This is the link between a robot's elbow housing and its wrist-turning reducer. A 60 mm drive shaft turns inside it.

Rear joint face is the datum. The housing there has a 90 mm bore, free for 4 mm, twelve M10 threads on a 146 mm circle and an 8 mm pin on the same circle, midway between two of them.

At 655 mm sits the reducer's flange. Twelve M8 screws pass through it on a 178 mm circle, coming from our side. Its 150 mm body reaches 10 mm back into this part. Grease behind the reducer must be kept in by a seal of 90 mm outside and 10 mm width, on the shaft, which is 55 mm there, with ways to fill and drain it. All screws have washers, 20 and 16 mm across.

At the datum it bears 3,300 N m of bending, double that when accelerating, and 2,500 N m of twist. It may weigh 16 kg at most. 60 a year.

The mass limit rules out iron: this shape would weigh about 34 kg, against 13 kg in A356. At 60 a year it is sand-cast upright round a core, and both flanges are then turned so that they run true to each other.

The tube is 120 mm outside and 82 mm inside. Its section modulus is 132,700 mm³, so 6,600 N m gives about 50 MPa. The 19 mm wall is also easy to cast, and the shaft has 11 mm of air round it.

Both flanges are 23 mm thick. Behind the front one the body is held to 160 mm, which leaves the washers 1 mm, and an R40 blend leads the tube into it. At the rear, where the bending is greatest, a body held to 124 mm would clear the washers too, but its sharp corner would raise the 44 MPa there at least threefold, to some 130 MPa, which is too much for cast A356 under a robot's constant load changes. So a 40 mm blend leads the tube out to the rear flange's rim, with the washers' seats spot-faced 22 mm wide into it. The tube is in the way of a straight cutter, so they are cut by one that goes through the screw hole from the rear, folds out and is pulled back. The seats reach in to 124 mm and leave a short sharp corner at each screw, but with the ribs between them the section modulus there is 285,000 mm³. That brings the 44 MPa down to about 23, so that some 70 MPa is left at those corners.

A 3.5 mm spigot centres the rear, and a pin hole clocks it. A 4 mm one would fill all the free depth of the housing's bore, and if cut a little too long it would hold the joint open. In front, a 90 mm seat takes the seal and a 150 mm bore, 15 mm deep, the reducer. Two M8 ports in the rim, a quarter turn apart, reach the grease between them. A sharp mouth on the seal's seat would shave the seal's rubber, so it has a lead-in 1.5 mm long at 20 degrees.

CAD program (build123d, mm):

```python
"""Forearm."""

import math
from collections import namedtuple
from functools import cache
from build123d import *

FOREARM_REACH = 1280
CENTRE = (0, 0)
STOCK = 4  # machining stock on castings
LEAD_IN = 0.5
H9 = 0.1
PITCH = {3: 0.5, 4: 0.7, 5: 0.8, 6: 1, 8: 1.25, 10: 1.5, 12: 1.75, 16: 2, 24: 2}
CLEAR = {3: 3.4, 4: 4.5, 5: 5.5, 6: 6.6, 8: 9, 10: 11, 12: 13.5, 16: 17.5, 20: 24}
DOWEL = 8
DOWEL_SUNK = 12
CUT = Mode.SUBTRACT


def point(way, level, spot=CENTRE):
    """The point at level along the axis of way ("+Y"), with spot as its two other coordinates."""
    k = "XYZ".index(way[1])
    return (*spot[:k], level, *spot[k:])


def sign(way):
    return int(way[0] + "1")


def facing(way, level=0, spot=CENTRE):
    return Plane(point(way, level, spot), (0, 1, 0) if way[1] == "X" else (1, 0, 0), point(way, sign(way)))


def on(way, level=0, spot=CENTRE, turn=0):
    return facing(way, level, spot).location * Rot(0, 0, turn)


def polar(radius, angle, about=CENTRE):
    return about[0] + radius * math.cos(math.radians(angle)), about[1] + radius * math.sin(math.radians(angle))


def ring(d, angles, about=CENTRE):
    """Spots on a pitch circle: at the given angles, or so many, evenly spaced astride the axes."""
    if isinstance(angles, int):
        angles = [360 * (k + 0.5) / angles for k in range(angles)]
    return [polar(d / 2, a, about) for a in angles]


def outline(*points):
    """A sketch through (u, v) or (u, v, corner radius)."""
    with BuildSketch() as sketch:
        with BuildLine():
            Polyline([p[:2] for p in points], close=True)
        make_face()
        for u, v, radius in (p for p in points if len(p) == 3):
            fillet(sketch.vertices().sort_by_distance((u, v, 0))[0], radius)
    return sketch.sketch


def panel(width, height, radius=0, *spots):
    with BuildSketch() as sketch, Locations(*(spots or [CENTRE])):
        RectangleRounded(width, height, radius) if radius else Rectangle(width, height)
    return sketch.sketch


def discs(d, *spots):
    with BuildSketch() as sketch, Locations(*(spots or [CENTRE])):
        Circle(d / 2)
    return sketch.sketch


def prism(sketch, axis, start, end, edge=0, draft=0):
    """The sketch extruded along X, Y or Z; edge rounds both ends, or the far end of a drafted one."""
    plane = facing({"X": "+X", "Y": "-Y", "Z": "+Z"}[axis], start)
    along = Vector(point("+" + axis, end - start)).normalized()
    with BuildPart() as part:
        extrude(plane * sketch, abs(end - start), dir=along, taper=draft)
        if edge:
            rims = part.edges().group_by(Axis((0, 0, 0), along))
            fillet(rims[-1] if draft else rims[0] + rims[-1], edge)
    return part.part


def turned(*profile):
    with BuildPart() as part:
        revolve(Plane.XZ * outline(*profile), Axis.Z)
    return part.part


def spin(*profile, axis="Z", at=CENTRE, mode=Mode.ADD):
    """Revolves (radius, coordinate along the axis[, corner radius]) about X, Y or Z through at."""
    add(on("+" + axis, 0, at) * turned(*profile), mode=mode)


def steps(*rows, inside=False):
    """A turned contour of (diameter, from, to) rows, with a lead-in at both ends."""
    points = [(d / 2, z) for d, start, end in rows for z in (start, end)]
    (r0, z0), (r1, z1), c = points[0], points[-1], LEAD_IN if inside else -LEAD_IN
    return [(r0 + c, z0), (r0, z0 + LEAD_IN), *points[1:-1], (r1, z1 - LEAD_IN), (r1 + c, z1)]


Round = namedtuple("Round", "outside inside", defaults=[()])  # contours of a turned piece, z rising


def bored(*rows):
    return steps(*rows, inside=True)


def turn(shape):
    axis = [(0, shape.outside[0][1]), (0, shape.outside[-1][1])]
    spin(*shape.outside, *reversed(shape.inside or axis))


Feature = namedtuple("Feature", "kind way level spots size depth cored", defaults=[0, 0])


def spotted(way, level, spots, d, depth):
    return Feature("spot", way, level, spots, d, depth)


def drilled(way, level, spots, d, depth):
    return Feature("drill", way, level, spots, d, depth)


def reamed(way, level, spots, d, depth):
    return Feature("ream", way, level, spots, d, depth)


def tapped(way, level, spots, d, depth):
    return Feature("tap", way, level, spots, d, depth)


def dowelled(way, level, *spots):
    return reamed(way, level, list(spots), DOWEL, DOWEL_SUNK)


def tap_drill(d, depth):
    return round(d - PITCH[d] + 0.01, 1), depth + 3 * PITCH[d]


@cache
def room_of(kind, size, depth):
    if kind == "face":
        return prism(panel(*size) if isinstance(size, tuple) else discs(size), "Z", 0, STOCK + 2)
    r = size / 2
    if kind == "tap":
        core, deep = tap_drill(size, depth)
        return turned((0, 0), (r, 0), (r, -depth), (core / 2, -depth), (core / 2, -deep), (0, -deep))
    mouth = [(r + LEAD_IN, 0), (r, -LEAD_IN)] if kind == "seat" else [(r, 0)]
    return turned((0, 0), *mouth, (r, -depth), (0, -depth))


def machine(features):
    add([on(f.way, f.level, spot) * room_of(f.kind, f.size, f.depth) for f in features for spot in f.spots], mode=CUT)


Reducer = namedtuple("Reducer", "d body pilot output front back length case_pcd case_screw case_angles "
                                "out_pcd out_screw out_angles sleeve bore ratio kg torque dowel")
R4 = Reducer(196, 157, 150, 140, 68, 93, 103, 178, 8, 12, 124, 10, (71, 90, 109, 170, 190, 251, 270, 289), 72, 44, 66, 13, 1000, (62, 0))
Bearing = namedtuple("Bearing", "bore d width")
B55 = Bearing(55, 90, 18)
SHAFT_SEAL = Bearing(55, 90, 10)
GEARBOX_FRONT = -290
FOREARM_PCD = 146
SPIGOT = 3.5  # the housing's bore is free for 4
J4_FACE = 242
FOREARM_LENGTH = FOREARM_REACH + GEARBOX_FRONT - J4_FACE - R4.back
FOREARM_D = 120
FOREARM_BORE = 82
FOREARM_FLANGE = 23
BELL_D = 222
GREASE_ROOM = FOREARM_LENGTH - 15  # behind the J4 reducer, shut by a seal on the shaft, with a nipple and an outlet
FOREARM_PORT = (0, GREASE_ROOM + 3.5)
SEAL_LEAD = 1.5  # at 20 degrees, so that the seal's rubber isn't shaved
SEAL_MOUTH = SHAFT_SEAL.d + 2 * SEAL_LEAD * math.tan(math.radians(20))
FOREARM_FEATURES = [
    spotted("+Z", FOREARM_FLANGE + 30, ring(FOREARM_PCD, 12), 22, 30),  # the washers' seats, cut into the rear blend through the screw holes
    drilled("-Z", 0, ring(FOREARM_PCD, 12), CLEAR[10], FOREARM_FLANGE + 2),
    drilled("+Z", FOREARM_LENGTH, ring(R4.case_pcd, R4.case_angles), CLEAR[8], FOREARM_FLANGE + 2),
    dowelled("-Z", 0, (FOREARM_PCD / 2, 0)),
    *[f for way in ("+X", "+Y") for f in (tapped(way, BELL_D / 2, [FOREARM_PORT], 8, 11), drilled(way, BELL_D / 2, [FOREARM_PORT], 6.5, 37))],
]
FOREARM = Round(
    [*steps((B55.d - H9, -SPIGOT, 0))[:2], ((B55.d - H9) / 2, 0), (84, 0), (84, FOREARM_FLANGE - LEAD_IN),
     (FOREARM_D / 2, FOREARM_FLANGE + 23, 40), (FOREARM_D / 2, FOREARM_LENGTH - 45, 40),
     (80, FOREARM_LENGTH - FOREARM_FLANGE - 3), (80, FOREARM_LENGTH - FOREARM_FLANGE),
     (BELL_D / 2, FOREARM_LENGTH - FOREARM_FLANGE), (BELL_D / 2, FOREARM_LENGTH)],
    [(FOREARM_BORE / 2, -SPIGOT), (FOREARM_BORE / 2, GREASE_ROOM - SHAFT_SEAL.width), (SHAFT_SEAL.d / 2, GREASE_ROOM - SHAFT_SEAL.width),
     (SHAFT_SEAL.d / 2, GREASE_ROOM - SEAL_LEAD), *bored((SEAL_MOUTH, GREASE_ROOM - SEAL_LEAD, GREASE_ROOM),
                                         (R4.pilot, GREASE_ROOM, FOREARM_LENGTH))[2:]])

with BuildPart() as forearm:
    turn(FOREARM)
    machine(FOREARM_FEATURES)

result = forearm.part
```
